Two upright rods keep a robot's lifting carriage from moving sideways while lead screws raise it. Please design the rod. We need 1,000 a year.

Datum is the upper face of the base plate. The plate is 12 thick there, with a 16 mm bore, and is accessible from below for an M8 screw with a 21 mm washer. On the base, round the rod, stands a stop sleeve 24.7 long with a 20.3 bore. Above it slides a PTFE-lined plain bush, 20 mm bore and 42 long. It travels 62 mm between the sleeve and a 36 mm end cap, which sits on top of the rod and has a countersunk hole for an M8 screw.

The screws take all weight and most of the tilting, though their play lets the carriage lean by a few milliradians. What remains for the rods is mainly 450 N of side force when the robot brakes with a full load, shared by the two. The bush runs without oil, so the surface it slides on matters.

A dry PTFE liner lasts only on a hard, smooth surface, so I start from 20 mm hardened and ground shaft as sold. Only the ends are machined.

The length above the base follows from what is stacked on it: 24.7 of sleeve, 42 of bush and 62 of travel, 128.7 mm in all. The cap then stops the bush exactly at the end of its travel.

Below is a spigot of 15.96 mm for the 16 mm bore. It is 11 long in a 12 mm plate, so the washer bears on the plate and the screw pulls the rod's shoulder down hard. That shoulder is what keeps the rod square. Both ends are tapped M8, 18 deep.

With the carriage up, 225 N acts about 107 mm above the base: 24 N m. In the drilled spigot, the weakest section, that is 64 MPa even if the clamped shoulder gave no help. The rod bends by less than 0.1 mm at the bush. The carriage's lean adds some bending, which has to be tested.

CAD program (CadQuery, mm):

```python
"""Guide rod."""

import math
import cadquery as cq

SILL_Z = 27
PAD_TOP = 331
WALL = 3
T48 = 4.76
T95 = 9.53
CORE = {3: 2.5, 4: 3.3, 5: 4.2, 6: 5, 8: 6.8, 18: 17}  # tap drills
FLOOR_Z = SILL_Z + WALL
FLOOR_TOP = FLOOR_Z + T48
LIFT_PLATE_Z = PAD_TOP - WALL - T95
STROKE = 60
OVERRUN = 1  # the hard stops stand this far beyond each end of the stroke
POST_SPIGOT = 16
POST_SPIGOT_L = 11
FOOT_H = 38
COLUMN_L = 174
ROD_D = 20
FACED_T = 12  # base and carriage under their spot faces, which are milled square with the bores
BASE_Z = FLOOR_TOP + FOOT_H
BASE_TOP = BASE_Z + FACED_T
CARRIAGE_TOP = LIFT_PLATE_Z - COLUMN_L
GUIDE_BUSH_L = 42
GUIDE_FLANGE = 8
SLEEVE_L = round(CARRIAGE_TOP + GUIDE_FLANGE - GUIDE_BUSH_L - BASE_TOP - OVERRUN, 1)
ROD_L = SLEEVE_L + GUIDE_BUSH_L + STROKE + 2 * OVERRUN


def turned(section):
    """A turned piece from its half section; the points are (radius, z)."""
    return cq.Workplane("XZ").polyline(section).close().revolve(360, (0, 0, 0), (0, 1, 0))


def tapped(thread, z, way, depth):
    """A blind tapped hole on the axis from the end at z, with its countersink and the tap drill's run-on."""
    core, deep = CORE[thread] / 2, depth + thread * 0.6
    section = [(0, 0), (thread / 2 + 0.4, 0), (thread / 2, 0.4), (thread / 2, depth), (core, depth), (core, deep), (0, deep + core * math.tan(math.radians(20)))]
    return turned([(r, z + way * h) for r, h in section])


THREAD_DEPTH = 18


def post(d, length):
    """A round post on z = 0, with a spigot below that locates it in a plate."""
    spigot = POST_SPIGOT - 0.04
    outside = [(spigot - 1, -POST_SPIGOT_L), (spigot, 0.5 - POST_SPIGOT_L), (spigot, 0), (d, 0), (d, length - 0.5), (d - 1, length)]
    return turned([(0, -POST_SPIGOT_L), *[(dia / 2, z) for dia, z in outside], (0, length)])


result = (
    post(ROD_D, ROD_L)
    .cut(tapped(8, -POST_SPIGOT_L, 1, THREAD_DEPTH))
    .cut(tapped(8, ROD_L, -1, THREAD_DEPTH))
)
```
